Between a servo motor's support and a planetary gear stage sits a cover that must hold the input shaft in line with both.

Positions run from the support's face toward the gears.
- Support: 70 mm bore, open at this face, with a 0.5 mm chamfer. The shaft's clamp collar, 45 mm across, turns in it from 4 mm behind the face.
- Ring gear: its face lies at 6 mm, 95 mm across, with a 60 mm bore behind an O-ring groove 1.15 mm deep.
- Sealed bearing 25 × 37 × 7 mm, from 5 to 12 mm, held both ways. On its gear side the shaft has a 28.5 mm shoulder. It turns at up to 4,280 rpm.
- Six M5 screws on an 86 mm circle and a 5 mm dowel at 150° pass through from the support into the axle.
- Gears and planet pins begin beyond 22 mm.
- The joint carries up to 5.3 kN across the axis, because the wheel's load passes through it.
- Grease inside, dust outside. Need: 400 yearly.

One ring has to line up a support, a bearing and a ring gear, so I turn it from 6061, with the bearing's seat and the support's pilot cut in one chucking.

The pilot is 69.96 mm and 3 mm long. The spigot toward the gears is 59.99 mm, close enough to centre the ring gear and still slide in. Both can carry the wheel's load if the screwed joint slips: the pilot bears on 2 mm between the chamfers, and 5.3 kN on 70 × 2 mm is 38 MPa, where 6061-T6 yields at about 275 MPa.

The flange between them is 6 mm thick and 95 mm across, with clearance holes for the six screws and the dowel. The flange's face closes the O-ring's groove, and the spigot is the groove's inner wall.

The bearing sits in a 37 mm bore against a lip of 33 mm bore. On the motor's side, a groove 1.6 mm wide takes a snap ring. Between bearing and spigot, 11.5 mm of wall keeps the seat round.

The model, in build123d:

```python
"""Input cover. z runs along the axle toward the gears, from 0 at the wheel's middle; the support's face is at z = -52."""

from collections import namedtuple
from math import cos, dist, radians, sin
from build123d import *

Turned = namedtuple("Turned", "outside inside edge")
Bearing = namedtuple("Bearing", "bore outside width")
Thread = namedtuple("Thread", "d pitch core clear head seat")  # tap drill, clearance hole, cap head, counterbore
M5 = Thread(5, 0.8, 4.2, 5.5, 8.5, 10)
SLIP = 0.04  # off the shaft of a pilot
LOCATE = 0.01  # off a shaft that slides in without shake: H7/h6
LEAD_IN = 0.5


def polar(radius, angle):
    return radius * cos(radians(angle)), radius * sin(radians(angle))


def circle_of(radius, count, start=0):
    return [polar(radius, start + 360 * k / count) for k in range(count)]


Servo = namedtuple("Servo", "w pilot_d pilot_h shaft_d shaft_l screw_r flange frame shield length stator_d rotor_d front rear")
TRACTION = Servo(80, 70, 3, 19, 35, 45, 9, 74, 83, 124, 72, 42, Bearing(20, 47, 14), Bearing(15, 32, 9))  # 80-frame servo face
SUPPORT_IN = 52
AXLE_SCREW_R = 43
AXLE_SCREWS = 6
AXLE_DOWEL_PASS = 5.1
AXLE_SCREW_XY, AXLE_DOWEL_XY = circle_of(AXLE_SCREW_R, AXLE_SCREWS), polar(AXLE_SCREW_R, 150)
INPUT_BEARING = Bearing(25, 37, 7)
FLANGE_D, PILOT_H = 95, 3
COVER_FACE = -SUPPORT_IN
ANNULUS_FACE = -46
COVER_SPIGOT_D = 60
COVER_END = -38
INPUT_BEARING_Z = -47
BORE_CLIP, BORE_GROOVE_W = Bearing(33.6, 38.2, 1.5), 1.6  # SB 37, section 2.3 x 1.5
INPUT_COVER = Turned([(TRACTION.pilot_d - SLIP, COVER_FACE - PILOT_H, COVER_FACE), (FLANGE_D, COVER_FACE, ANNULUS_FACE), (COVER_SPIGOT_D - LOCATE, ANNULUS_FACE, COVER_END)],
                     [(INPUT_BEARING.outside, COVER_FACE - PILOT_H, INPUT_BEARING_Z + INPUT_BEARING.width), (33, INPUT_BEARING_Z + INPUT_BEARING.width, COVER_END)], LEAD_IN)


def contour(shape):
    """The half section of a turned shape as (radius, z) corners, up the outside and down the bore, with its edges chamfered."""
    inside = shape.inside or [(0, shape.outside[0][1], shape.outside[-1][2])]
    sharp = [(d / 2, z) for d, *ends in shape.outside for z in ends] + [(d / 2, z) for d, *ends in inside for z in ends][::-1]
    corners = []
    for before, here, after in zip(sharp[-1:] + sharp, sharp, sharp[1:] + sharp[:1]):
        convex = (here[0] - before[0]) * (after[1] - here[1]) > (here[1] - before[1]) * (after[0] - here[0])
        size = min(shape.edge, 0.3 * dist(before, here), 0.3 * dist(here, after))
        if convex and here[0] > 0 and size > 0.1:
            corners += [tuple(h + (o - h) * size / dist(here, other) for h, o in zip(here, other)) for other in (before, after)]
        else:
            corners.append(here)
    return corners


def half_section(shape):
    with BuildSketch(Plane.XZ) as section:
        Polygon(*contour(shape), align=None)
    return section.sketch


def band(inside_d, outside_d, z, width):
    """The section of a ring or groove from z upward."""
    with BuildSketch(Plane.XZ) as section:
        with Locations((inside_d / 2, z)):
            Rectangle((outside_d - inside_d) / 2, width, align=(Align.MIN, Align.MIN))
    return section.sketch


def from_above(z, places):
    return Locations(*[(x, y, z) for x, y in places])


def flange_holes(z, hole_d, dowel_d=None):
    """Holes right through for the six screws and, where its size is given, for the dowel."""
    with from_above(z, AXLE_SCREW_XY):
        Hole(hole_d / 2)
    if dowel_d:
        with from_above(z, [AXLE_DOWEL_XY]):
            Hole(dowel_d / 2)


with BuildPart() as cover:
    revolve(half_section(INPUT_COVER), Axis.Z)
    revolve(band(BORE_CLIP.bore, BORE_CLIP.outside, INPUT_BEARING_Z - BORE_GROOVE_W, BORE_GROOVE_W), Axis.Z, mode=Mode.SUBTRACT)
    flange_holes(ANNULUS_FACE, M5.clear, AXLE_DOWEL_PASS)

result = cover.part
```
